The body turns a laser beam, up to 8 mm wide, through 90° at a mirror and is the fixed part of its mount. Origin: the centre of the mirror's face; z points out of its back.

- The mirror sits in a moving cell, 30 mm across, that reaches to z = −3 and tilts 1.5° each way about a point at z = 7.5.
- Two adjusters with ball ends of 1.5 mm radius press on the body at z = 4, one 17.5 mm along x and one along y, with 8 N each. A spring presses opposite each. The cell comes out for cleaning and must return to its place, with the cap fitted either way round.
- A 39.6 mm square cap sits at z = 4, with M2.5 threads on a 31 mm square, screwed from the body's side.
- The body bolts up by a face square to either beam, 14 mm from the origin, with M3 screws 31 apart and 9 mm off the beam toward the corner. Or it stands on an M5 stud, 7 long, entering along y at z = −7.5.

Smoky air. 300 a year.

A 45° prism with 28 mm legs gives both beam faces and the mirror's seat in one piece. I mill it from 6061-T6: profiled standing up, then the two beam windows on an angle plate.

Each window is 18 × 24 mm, well clear of an 8 mm beam. The cell's bore is 31 mm, down to z = −3.8. At 1.5° the cell's front shifts 10.5 × sin 1.5° = 0.27 mm sideways and its rim dips 0.39 mm, against gaps of 0.5 and 0.8.

The top face has a 90° vee, 2.8 mm wide, along x on both sides of the bore. One ball end drops into it and the other rests on the flat, whichever way the cap is turned, so the cell finds its place again if the cap goes back the same way. A ball end sits 0.78 mm lower in the vee than on the flat, which is 2.5° at 17.5 mm: if the cap is turned a quarter after setting, the ball ends change places and both adjusters must be set anew.

The cap's screws go up through wells from the prism's side. The wall for the stud is 7.8 mm thick, so a 7 mm stud ends before the beam window.

CAD program (build123d, mm):

```python
"""Mirror body."""

import math
from build123d import *

LEG, LAND, APEX_FLAT = 28, 4, 1
MOUNT_W = LEG * math.sqrt(2)
WINDOW, WINDOW_DEPTH, CELL_BORE, CELL_FLOOR = (18, 24, 6), 19, 31, -3.8
LEG_HOLE, MOUNT_SCREW, MOUNT_SEAT, MOUNT_WELL, POST_OFFSET = 9, 15.5, 0.5, 5.2, 7.5
MOUNT_BEVEL = 0.5
VEE_DEPTH = 1.4
VEE_END = 18
POST_STUD = (5, 7)
PITCH = {2.5: 0.45, 3: 0.5, 4: 0.7, 5: 0.8, 6: 1}
CLEAR = {2.5: 2.9, 3: 3.4, 4: 4.5, 5: 5.5}
SIDES = (-1, 1)
PY = (0, 1, 0)
UP = (0, 0, 1)
DOWN = (0, 0, -1)
ON_BASE = (Align.CENTER, Align.CENTER, Align.MIN)
CUT = Mode.SUBTRACT


def facing(at, way):
    return Plane(origin=at, z_dir=way).location


def drill(mouths, way, d, depth):
    with Locations(*[facing(at, way) for at in mouths]):
        Cylinder(d / 2, depth, align=ON_BASE, mode=CUT)


def tap(mouths, way, d, depth):
    """Blind tapped holes: the core drill goes two pitches further."""
    drill(mouths, way, d, depth)
    drill(mouths, way, d - PITCH[d], depth + 2 * PITCH[d])


def outline(points):
    area = sum(a[0] * b[1] - a[1] * b[0] for a, b in zip(points, points[1:] + points[:1]))
    return points if area > 0 else points[::-1]


def both_halves(points):
    return outline(points + [(-u, v) for u, v in reversed(points)])


MOUNT_CORNERS = [(a * MOUNT_SCREW, b * MOUNT_SCREW) for a in SIDES for b in SIDES]


def leg_plane(s):
    """One of the two faces that the beam passes; its x points to the apex."""
    out = Vector(s, 0, -1).normalized()
    return Plane(origin=out * LEG / 2, x_dir=(-s, 0, -1), z_dir=out)


half = MOUNT_W / 2
with BuildPart() as body:
    with BuildSketch(Plane.XZ):
        Polygon(*both_halves([(APEX_FLAT, APEX_FLAT - half), (half, 0), (half, LAND)]), align=None)
    extrude(amount=half, both=True)
    chamfer(body.faces().filter_by(Axis.Y).edges(), MOUNT_BEVEL)
    drill([(0, 0, CELL_FLOOR)], UP, CELL_BORE, LAND - CELL_FLOOR)
    with BuildSketch(Plane.XY.offset(LAND)):  # a vee on both sides, so that one adjuster finds it however the cap is turned
        SlotCenterToCenter(2 * VEE_END, 2 * VEE_DEPTH)
    extrude(amount=0.05 - VEE_DEPTH, taper=45, mode=CUT)
    for s in SIDES:
        with BuildSketch(leg_plane(s)):
            RectangleRounded(*WINDOW)
        extrude(amount=-WINDOW_DEPTH, mode=CUT)
        tap([leg_plane(s).from_local_coords((LEG_HOLE, k * MOUNT_SCREW, 0)) for k in SIDES], -leg_plane(s).z_dir, 3, 6)
    drill([(0, -half, -POST_OFFSET)], PY, POST_STUD[0], half)
    drill([(*at, MOUNT_SEAT) for at in MOUNT_CORNERS], UP, CLEAR[2.5], LAND - MOUNT_SEAT)
    drill([(*at, MOUNT_SEAT) for at in MOUNT_CORNERS], DOWN, MOUNT_WELL, half)

result = body.part
```
